- Fixed core of a drone's lift motor: it carries the stator outside and a steel bearing liner inside.
- Heights are from the mounting face, upward.
- Mount: flat, four M8 screws from below at (±15, ±37) mm.
- Stator: bore 64 mm, from 29 to 54 mm up, bonded; a 4 mm cross dowel standing 3 mm proud, 35 mm up, backs the bond.
- Liner: 48.06 mm outside, shrunk in over the full height. It must stay tight when the motor is 90 K above room temperature.
- Peak torque 45 N·m, peak lift 675 N.
- The windings hang 5 mm below the stator, from 51 mm radius outward.
- Wet, dusty air. Four per aircraft, 1,200 a year.

All the fits share one axis, so the base is turned from 6061-T6, with the stator seat and the liner's bore cut in one chucking. Aluminium is light and leads heat from the stator to the mount.

The flange is 100 mm across and 12 mm thick, which gives the M8 screws one and a half diameters of thread. A 68 mm neck rises to a shoulder at 29 mm, where the stator sits. The seat above is turned to 63.88 mm; the liner goes in first and swells it by 0.03 mm, which leaves 0.045 mm a side for the adhesive. At the peak the bond carries 45 / 0.032 = 1.4 kN over 5,000 mm², only 0.3 MPa; the dowel's reamed hole is there in case it lets go.

The bore is 48 mm, 0.06 mm under the liner. Aluminium outgrows the steel by about 0.00063 mm per kelvin here, so at these exact sizes the grip lasts for some 95 K. The 90 K asked take 0.057 mm of it and leave only 0.003 mm: a bore 0.004 mm too wide lets the liner go loose when hot. A plain 48 mm on the drawing is therefore not enough; each bore must be finished 0.06 to 0.07 mm under the measured size of its own liner.

CAD program (CadQuery, mm):

```python
"""Motor base."""

import cadquery as cq

PIN_TIGHT = 0.02
LEAD_IN = 0.5
MOUNT_TOP = 33
MOTOR_BOLTS = (30, 74)
BASE_D = 100
BASE_T = 12
STATOR_BORE = 64
STATOR_Z = 62
STATOR_HIGH = 25
LINER_D = 48
STATOR_KEY = 4
STATOR_KEY_Z = 68

STATOR_TOP = STATOR_Z + STATOR_HIGH


def make_motor_base():
    """Its mounting face is at z = 33. The base swells by 0.03 on the liner. The stator is bonded and keyed"""
    r, boss = LINER_D / 2, STATOR_BORE / 2 - 0.06
    base = (
        cq.Workplane("XZ")
        .polyline([
            (r, MOUNT_TOP + LEAD_IN),
            (r + LEAD_IN, MOUNT_TOP),
            (BASE_D / 2 - LEAD_IN, MOUNT_TOP),
            (BASE_D / 2, MOUNT_TOP + LEAD_IN),
            (BASE_D / 2, MOUNT_TOP + BASE_T - LEAD_IN),
            (BASE_D / 2 - LEAD_IN, MOUNT_TOP + BASE_T),
            (34, MOUNT_TOP + BASE_T),
            (34, STATOR_Z),
            (boss, STATOR_Z),
            (boss, STATOR_TOP - 1),
            (boss - 1, STATOR_TOP),
            (r, STATOR_TOP),
        ])
        .close()
        .revolve(360, (0, 0, 0), (0, 1, 0))
    )
    bolts = (
        cq.Workplane("XY", origin=(0, 0, MOUNT_TOP))
        .rarray(*MOTOR_BOLTS, 2, 2)
        .circle(8 / 2)
        .extrude(BASE_T)
    )
    key = (
        cq.Workplane("YZ", origin=(0, 0, STATOR_KEY_Z))
        .circle((STATOR_KEY - PIN_TIGHT) / 2)
        .extrude(STATOR_BORE)
    )
    return base.cut(bolts).cut(key)


result = make_motor_base()
```
